Needed: a part that presses a squeegee's rear rubber blade evenly against its holder.
- The blade is 1.5 mm thick and stands on the floor. Its outer face is an arc of 241.5 mm radius, 56 degrees to each side of the middle.
- The holder behind it reaches from 10 to 28 mm above the floor. Below 10 mm the blade must bend freely both ways.
- Six M4 screws with 7.6 mm heads pass through holder and blade, 19 mm above the floor, at 9, 28 and 46 degrees to each side.
- A carrier sheet lies over the holder at 28 mm.
- The blade drags with about 12 N, in dirty water and detergent.
- Blades are changed often, so this part is reused.
- Yearly need: 2,000.

Six screw heads alone would dimple the rubber and let it gape between them: the widest gap, 19 degrees, is 80 mm of arc. A continuous strip spreads their force.

It is 304 stainless, 1 mm thick. That is stiff enough to bridge the gaps at 12 N of drag, yet rolls easily to the blade's 241.5 mm radius. It covers the full 112 degrees, so the ends are held too.

In height it runs from 12 to 26 mm, centred on the screws. The lower edge stays 2 mm above the holder's, so the blade's lower 10 mm stay free to fold outward. The upper edge clears the carrier by 2 mm.

The holes are 4.5 mm. The strip is laser cut flat with its holes, then rolled, and needs no tool of its own. Left as the laser cuts them, its edges would be sharp: the lower one would cut the rubber that folds over it, and all of them the fingers that change a blade. So both rims of the outline are brushed to a 0.3 mm edge break before rolling. Passivating restores the cut edges.

The model, in FreeCAD:

```python
"""Rear strip: Z is up from the floor; the arc's centre lies at x = 30, and the strip's middle toward -X from it."""

import math
import FreeCAD as App
import Part
from FreeCAD import Vector

Z = Vector(0, 0, 1)
SIDES = (1, -1)  # left, right

M4_FREE = 4.5
EDGE_BREAK = 0.3  # brushed on before rolling, for the rubber and for fingers
AXLE_X = 30
HOLDER_RADII = (214, 240)
SQUEEGEE_ARC = 56
BLADE = 1.5
STRIP = 1
STRIP_Z = (12, 26)
BLADE_SCREW_ANGLES, BLADE_SCREW_Z = [s * a for a in (9, 28, 46) for s in SIDES], 19


def outline(points):
    return Part.Face(Part.makePolygon([*points, points[0]]))


def on_arc(radius, angle, z=0):
    return Vector(AXLE_X - radius * math.cos(math.radians(angle)), radius * math.sin(math.radians(angle)), z)


def outward(angle):
    return on_arc(1, angle) - Vector(AXLE_X, 0, 0)


def arc_band(r0, r1, z0, z1, half_angle, edge=0):
    """A band round the squeegee's centre; edge bevels its long edges."""
    corners = [
        (r0 + edge, z0), (r1 - edge, z0), (r1, z0 + edge), (r1, z1 - edge),
        (r1 - edge, z1), (r0 + edge, z1), (r0, z1 - edge), (r0, z0 + edge),
    ]
    section = outline([on_arc(r, half_angle, z) for r, z in corners])
    return section.revolve(Vector(AXLE_X, 0, 0), Z, 2 * half_angle)


def end_burrs(r0, r1, z0, z1, half_angle, edge):
    """Wedges that bevel the upright edges at both ends of a band."""
    over = 0.1
    burrs = []
    for s in SIDES:
        angle = s * half_angle
        beyond = Z.cross(outward(angle)) * -s
        for r, out in ((r0, -1), (r1, 1)):
            # distance out from the skin, distance beyond the end
            corners = [(-edge - over, over), (over, -edge - over), (over, over)]
            wedge = outline([on_arc(r + out * u, angle, z0 - 1) + beyond * v for u, v in corners])
            burrs.append(wedge.extrude(Z * (z1 - z0 + 2)))
    return burrs


def blade_holes(size):
    return [
        Part.makeCylinder(size / 2, 46, on_arc(HOLDER_RADII[0] - 10, a, BLADE_SCREW_Z), outward(a))
        for a in BLADE_SCREW_ANGLES
    ]


REAR_BLADE_R = HOLDER_RADII[1]
REAR_STRIP_R = REAR_BLADE_R + BLADE

size = (REAR_STRIP_R, REAR_STRIP_R + STRIP, *STRIP_Z, SQUEEGEE_ARC, EDGE_BREAK)
band = arc_band(*size)
band = band.cut(end_burrs(*size))
result = band.cut(blade_holes(M4_FREE))
Part.show(result)
```
